A motor wheel needs a lid on its inner side. It turns with the wheel, holds one of the two wheel bearings and carries the ring that the encoder reads.

Take z = 0 as the hub's open face, positive into the hub:
- The hub is 118 mm outside with a 104 mm bore. It has six M3 threads on a 55.5 mm radius.
- Bearing 6002 (32 mm outside, 9 mm wide) lies from z = −7 to 2, and its outer ring turns with the lid.
- The encoder ring, 50 × 35 × 2 mm, lies from z = 2 to 4 and must be centred on the axle.
- The standing axle passes through, 14.9 mm thick.
- The suspension arm's face stands at z = −15 and must not be touched.
- The bearing takes about half of a 316 N wheel load.

Dust lies on the floors. Quantity: 400 a year.

Bearing, encoder ring and hub bore all need the same centre. I turn the lid from aluminium bar and cut the 103.96 mm spigot, the ring's recess and the bearing seat in one chucking.

The flange is only 3 mm thick. The bearing is 9 mm wide, so I let it sink into a boss that stands out toward the arm and ends at z = −10, 5 mm short of it. The seat is 31.98 mm, a light press for a ring that turns, and its shoulder at z = −7 takes the axial load.

The encoder ring sits in a recess 50.06 mm wide and 1 mm deep, which centres it while the glue sets. The axle passes through a 16 mm hole: 0.55 mm of gap all round keeps out coarse dirt, and the bearing has to be ordered sealed, as 6002-2RS, to do the rest. Six 3.4 mm holes take the screws.

The model, in FreeCAD:

```python
"""Hub cover."""

from math import cos, radians, sin

import FreeCAD as App
import Part
from FreeCAD import Vector

CLEAR = {3: 3.4, 4: 4.5, 5: 5.5, 6: 6.6, 8: 9}  # ISO 273 medium
HUB_D = 118
HUB_BORE = 104
BOSS_D = 44
COVER_T, COVER_SCREW_R, COVER_SCREWS = 3, 55.5, 6
JOURNAL_D, BEARING_D, BEARING_W, RELIEF_D, WAVE_GAP = 15, 32, 9, 25, 1  # bearing 6002
BEARING_SEAT, ENCODER_RING, ENCODER_RECESS = BEARING_D - 0.02, (50, 35, 2), 1  # N7 for the turning outer rings


def polar(radius, turns):
    return [Vector(radius * cos(radians(a)), radius * sin(radians(a)), 0) for a in turns]


def turned(*outline):
    """Half the section of a round piece, from (diameter, z) corners."""
    points = [Vector(d / 2, 0, z) for d, z in outline]
    return Part.Face(Part.makePolygon(points + points[:1]))


INNER_BEARING = COVER_T - WAVE_GAP - BEARING_W
SPIGOT_D = HUB_BORE - 0.04
COVER_BACK = INNER_BEARING - 3
COVER_HOLES = polar(COVER_SCREW_R, range(0, 360, 360 // COVER_SCREWS))
RECESS_D = ENCODER_RING[0] + 0.06
RECESS_Z = COVER_T - ENCODER_RECESS
COVER_INSIDE = [(RECESS_D + 0.6, COVER_T), (RECESS_D, COVER_T - 0.3), (RECESS_D, RECESS_Z), (BEARING_D + 1, RECESS_Z), (BEARING_SEAT, RECESS_Z - 0.5),
                (BEARING_SEAT, INNER_BEARING), (RELIEF_D, INNER_BEARING), (RELIEF_D, COVER_BACK + 2), (JOURNAL_D + 1, COVER_BACK + 2)]
COVER_SPIGOT = [(SPIGOT_D - 1, COVER_T), (SPIGOT_D, COVER_T - 0.5), (SPIGOT_D, 0), (HUB_D, 0)]
COVER_OUTSIDE = [(BOSS_D - 4, COVER_BACK), (BOSS_D + 8, -COVER_T), (HUB_D, -COVER_T)]

section = turned(*COVER_INSIDE, (JOURNAL_D + 1, COVER_BACK), *COVER_OUTSIDE, *COVER_SPIGOT[::-1])
part = section.revolve(Vector(0, 0, 0), Vector(0, 0, 1), 360)
holes = [Part.makeCylinder(CLEAR[3] / 2, COVER_T + 2, p - Vector(0, 0, COVER_T + 1)) for p in COVER_HOLES]

result = part.cut(holes)
Part.show(result)
```
